This is the catch wheel of a robot joint's holding brake. It rides on the motor's hub, 19.95 mm in diameter, pressed against the hub's 27 mm friction flange by a disc spring of 30 mm outside diameter with 710 N. With the wheel phosphated and oiled, that clutch slips at 1.9 N m, to spare the gear. Between flange and circlip there are 3.1 mm, of which the spring takes 1.1.

When power fails, a hardened 8 mm pin, 34 mm from the axis, rises past the part's full thickness and must catch it. The motor may be turning at 3,030 rpm; I estimate a blow of about 1 kN, still to be tested. The motor turns 101 times per turn of the joint, and the joint may sag 1° at most before it's caught. A fixed wall stands 34.7 mm from the axis. 9,000 a year.

Sag sets the number of arms. Four give at most 90 / 101 = 0.89° at the joint, while three would allow 1.19°. More arms would leave the pin less time to rise between them.

The arms reach 33.7 mm, which overlaps the pin by 3.7 mm and clears the wall by 1 mm. They taper from 7 to 3 mm. With the blow at about 32 mm radius, a 2 mm thick root sees 1,000 × 17 / 16.3 = 1,040 MPa, and the taper keeps the stress similar further out. The whole arm can then spring and soak up the blow. Soft steel would stay bent, so the star is C45, hardened after blanking.

The middle is about 30 mm across, to carry the spring's rim, with 3 mm fillets at the arms' roots. The 20.2 mm bore turns freely on the hub, so that friction alone drives it. A flat outline of even thickness suits a compound die, which cuts bore and arms in one stroke.

CAD program (FreeCAD, mm):

```python
"""Large brake star."""

import math
import FreeCAD as App
import Part
from FreeCAD import Vector

PIN_R = 34
STAR_ARMS = 4
CORNER = 1.2  # of stamped outlines
STAR_T = 2
STAR_BORE = 20.2
STAR_ROOT = 30
STAR_FILLET = 3
STAR_ARM = (7, 3)
STAR_FACET = 45  # degrees at most between the corners of the star's rim
STAR_R = PIN_R - 0.3  # its arms' reach


def polar(r, angle):
    return r * math.cos(math.radians(angle)), r * math.sin(math.radians(angle))


def arm_end(r, angle, width):
    """The two corners of a radial arm's end."""
    (x, y), (u, v) = polar(r, angle), polar(width / 2, angle + 90)
    return [(x - u, y - v), (x + u, y + v)]


def brake_star_corners():
    """x, y and the corner's radius."""
    corners, pitch = [], 360 // STAR_ARMS
    facet = pitch // math.ceil(pitch / STAR_FACET)
    for angle in range(0, 360, pitch):
        root, tip = arm_end(STAR_ROOT / 2, angle, STAR_ARM[0]), arm_end(STAR_R, angle, STAR_ARM[1])
        corners += [(*root[0], STAR_FILLET), (*tip[0], CORNER), (*tip[1], CORNER), (*root[1], STAR_FILLET)]
        corners += [(*polar(STAR_ROOT / 2 + 1, angle + step), STAR_FILLET) for step in range(facet, pitch, facet)]
    return corners


corners = brake_star_corners()
points = [Vector(x, y, 0) for x, y, _ in corners]
star = Part.Face(Part.makePolygon(points + points[:1])).extrude(Vector(0, 0, STAR_T))
for radius in (STAR_FILLET, CORNER):
    middles = [Vector(x, y, STAR_T / 2) for x, y, r in corners if r == radius]
    edges = [e for e in star.Edges if any((e.CenterOfMass - p).Length < 0.01 for p in middles)]
    star = star.makeFillet(radius, edges)

result = star.cut(Part.makeCylinder(STAR_BORE / 2, STAR_T))
Part.show(result)
```
